Design the middle tube of a support pole's telescope. It slides in an outer tube, and the ceiling brace's spigot slides in it.

**Outer tube:** bore 38.6 mm. Its 8.5 mm pin hole is 171 mm below its rim, and 176 mm above the obstruction at its bottom. We need two settings, 165 mm apart.

**Spigot:** 34 mm outside, with twelve 8.5 mm holes at 55 mm pitch, the first 10 mm from its lower end. Its top is welded to the brace 726 mm above that end, and the weld bead must stay clear. When it is right in, both lower ends are level, and a pin must still fit.

Pins are 8 mm. Every joint keeps at least 100 mm of overlap, even when a tube only rests on its pin. Loads are 1.7 kN of thrust and 245 N m of bending at the outer tube's rim. It is used in damp rooms; 20,000 a year.

All holes must share the spigot's 55 mm grid, because a pin through this tube can meet the spigot too. I put them 10, 175 and 615 mm from the lower end. The first two are the settings, 165 mm apart; the third is for the spigot.

At the upper setting, 181 mm stays in the outer tube. The top hole is 107 mm below the rim, so a spigot that stands on its pin still overlaps by 103 mm. The length of 722 mm stops 4 mm short of the brace and clears its weld.

The tube is 38 × 1.7 mm S355, drawn to its bore, with 0.6 mm of play on both faces before coating. At the upper setting, the 175 mm hole lies just inside the outer tube's rim. There 245 N m on about 1,200 mm³ gives 205 MPa, the highest stress in the tube.

It is sawn, drilled in one jig from the lower end, zinc plated and powder coated.

The part in FreeCAD (millimetres):

```python
"""Extension tube."""

import FreeCAD as App
import Part
from FreeCAD import Vector

POLE_D = 38
SLIDE_WALL = 1.7  # upper tube and extension are drawn to their bores, for 0.6 of play before coating
EXTENSION_L = 722
HOLE_D, HOLE_PITCH, HOLES = 8.5, 55, 12  # in the spigot
HOLE_END = 10  # both pins sit deep, so that a tube that merely stands on one still overlaps by over 100
LOW_STEPS = 3  # pitches that the extension is let down under low ceilings
SPIGOT_HOLES = [HOLE_END + k * HOLE_PITCH for k in range(HOLES)]
EXTENSION_HOLES = [SPIGOT_HOLES[k] for k in (0, LOW_STEPS, -1)]  # a pin finds the spigot's holes in line with these
d = POLE_D
wall = SLIDE_WALL
length = EXTENSION_L
hole_d = HOLE_D
holes = EXTENSION_HOLES

piece = Part.makeCylinder(d / 2, length).cut(Part.makeCylinder(d / 2 - wall, length))
pins = [
    Part.makeCylinder(hole_d / 2, 2 * d, Vector(0, -d, z), Vector(0, 1, 0))
    for z in holes
]

result = piece.cut(pins)
Part.show(result)
```
